Design the carrier and splash wall for the electrics in a bench instrument's rear compartment; 60 a year.

- Datum: inner left wall (x), inner rear wall (y, forwards), floor (z), in mm.
- Mains enters through the rear wall at x 91. Pumps and valves start at x 256; tubes cross in front at y 217. Splashes must not reach the mains parts.
- Headroom: 349 at the left wall, 351 elsewhere.
- Floor threads: M4 at x 236, y 28 and 188.
- Carry these on an upright face near x 221, given as centre y/z:
  - control board, M3 holes 100 × 86, at 113/267
  - power board, M3 holes 100 × 60, at 78/180
  - 470 g supply, M3 holes 78 apart along y, at 108/78
  - heater relay, M4 holes 48 apart upright, at 173/178; it switches 3.9 A and must shed heat
- Sensor leads arrive from the front, some along the floor. The part needs a protective earth point.

One sheet can both carry the electrics and wall them in. It is laser-cut from 2 mm 5052 aluminium and bent three times.

The main wall is 208 mm long and 348 mm high, which leaves 3 mm under the lid. Its front edge turns into a 214 mm flange that closes the bay toward the left wall, so tubes in front and pumps at the right both stay outside. This flange stops 44 mm above the floor, and floor-level leads pass beneath it. A 24 mm flange stiffens the rear edge.

The 26 mm foot points away from the mains side, toward the floor threads, and ends short of the pumps. Two screws hold it.

Boards sit on pressed-in standoffs in 4.2 mm holes. Two 32 mm openings and one of 10 mm take grommets for cables through the walls. The sheet stays uncoated: the relay's heat spreads into bare aluminium, and the earth stud has metal contact without masking.

The model, in FreeCAD:

```python
"""Electronics tray. It and its long front flange wall the mains parts in, up to the lid; every tube stays outside.
The origin is the whole instrument's, and y runs to the rear: the brief's x, y and z are x + 241, 538 - y and z - 12 here."""

import FreeCAD as App
import Part
from FreeCAD import Vector

SHEET = 2  # chassis and covers; the inside bend radius is one thickness
CLEAR = {2.5: 2.9, 3: 3.4, 4: 4.5, 5: 5.5, 6: 6.6}
STANDOFF_HOLE = 4.2


def both(points):
    """The points and their mirror images across the centre line."""
    return [(side * p[0], *p[1:]) for side in (-1, 1) for p in points]


def corners(u, v, middle=(0, 0)):
    return [(middle[0] + a * u, middle[1] + b * v) for a in (-1, 1) for b in (-1, 1)]


def shifted(points, by):
    return [(p[0] + by[0], p[1] + by[1]) for p in points]


FOOT = 10
FLOOR = FOOT + SHEET
REAR_Z = 363
SENSOR_X = -152.5
LOOP_Z = 335
FLAG_Z = 276
TRAY_AT, TRAY_ENDS, TRAY_FOOT_SCREWS = -20, (326, 534), [(-5, 350), (-5, 510)]
SHIELD_X, SHIELD_Z, SHIELD_TOP, SHIELD_WAY, DISPLAY_WAY = -234, 56, REAR_Z - 3, (SENSOR_X, FLAG_Z + 6), (-40, LOOP_Z)
BOARDS = {"control": (110, 96), "power": (110, 70)}
BOARD_HOLES = {name: corners(w / 2 - 5, h / 2 - 5) for name, (w, h) in BOARDS.items()}
CONTROL_AT, POWER_AT, SUPPLY_AT, RELAY_AT, EARTH_AT = (425, 279), (460, 192), (430, 90), (365, 190), (510, 290)
SUPPLY_SCREWS, RELAY_STUDS = both([(39, 0)]), [(0, -24), (0, 24)]
WAY_D = 32
TRAY_WAY = (430, 136)
WAY = {"x": Vector(1, 0, 0), "y": Vector(0, 1, 0), "z": Vector(0, 0, 1)}


def holes(axis, span, d, points):
    """Cutters along an axis; the points are (y, z), (x, z) or (x, y)."""
    cutters = []
    for u, v in points:
        base = {"x": Vector(span[0], u, v), "y": Vector(u, span[0], v), "z": Vector(u, v, span[0])}[axis]
        cutters.append(Part.makeCylinder(d / 2, span[1] - span[0], base, WAY[axis]))
    return cutters


def box(x, y, z):
    """A box between two levels on each axis."""
    return Part.makeBox(x[1] - x[0], y[1] - y[0], z[1] - z[0], Vector(x[0], y[0], z[0]))


def bend(a, b, centre, way):
    """A right-angle bend from the edge a to b of the upright sheet, turned about an axis."""
    t = Vector(SHEET, 0, 0)
    section = Part.Face(Part.makePolygon([a, b, b + t, a + t, a]))
    return section.revolve(centre, way, 90)


x, y, top, skin = TRAY_AT, TRAY_ENDS, SHIELD_TOP, (TRAY_AT, TRAY_AT + SHEET)
r = SHEET
low = FLOOR + r + SHEET  # where the upright sheet meets the foot's bend
front, rear = y[0] + r, y[1] - r  # where it meets the flanges' bends
rear_z = SHIELD_Z + 4

upright = box(skin, (front, rear), (low, top))

foot = box((x + r + SHEET, x + 26), (y[0] + 6, y[1] - 6), (FLOOR, FLOOR + SHEET))
foot_bend = bend(Vector(x, y[0] + 6, low), Vector(x, y[1] - 6, low), Vector(x + r + SHEET, 0, low), Vector(0, -1, 0))

rear_flange = box((x - 24, x - r), (y[1], y[1] + SHEET), (rear_z, top))
rear_bend = bend(Vector(x, rear, rear_z), Vector(x, rear, top), Vector(x - r, rear, 0), Vector(0, 0, 1))

front_flange = box((SHIELD_X, x - r), (y[0] - SHEET, y[0]), (SHIELD_Z, top))
front_bend = bend(Vector(x, front, SHIELD_Z), Vector(x, front, top), Vector(x - r, front, 0), Vector(0, 0, -1))

tray = upright.multiFuse([foot_bend, foot, rear_bend, rear_flange, front_bend, front_flange]).removeSplitter()

cutters = holes("z", (FLOOR, FLOOR + SHEET), CLEAR[4], TRAY_FOOT_SCREWS)
cutters += holes("x", skin, STANDOFF_HOLE, shifted(BOARD_HOLES["control"], CONTROL_AT) + shifted(BOARD_HOLES["power"], POWER_AT))
cutters += holes("x", skin, CLEAR[3], shifted(SUPPLY_SCREWS, SUPPLY_AT))
cutters += holes("x", skin, 4, [*shifted(RELAY_STUDS, RELAY_AT), EARTH_AT])
cutters += holes("x", skin, WAY_D, [TRAY_WAY])
cutters += holes("y", (y[0] - SHEET, y[0]), WAY_D, [SHIELD_WAY])
cutters += holes("y", (y[0] - SHEET, y[0]), 10, [DISPLAY_WAY])

result = tray.cut(cutters).removeSplitter()
Part.show(result)
```
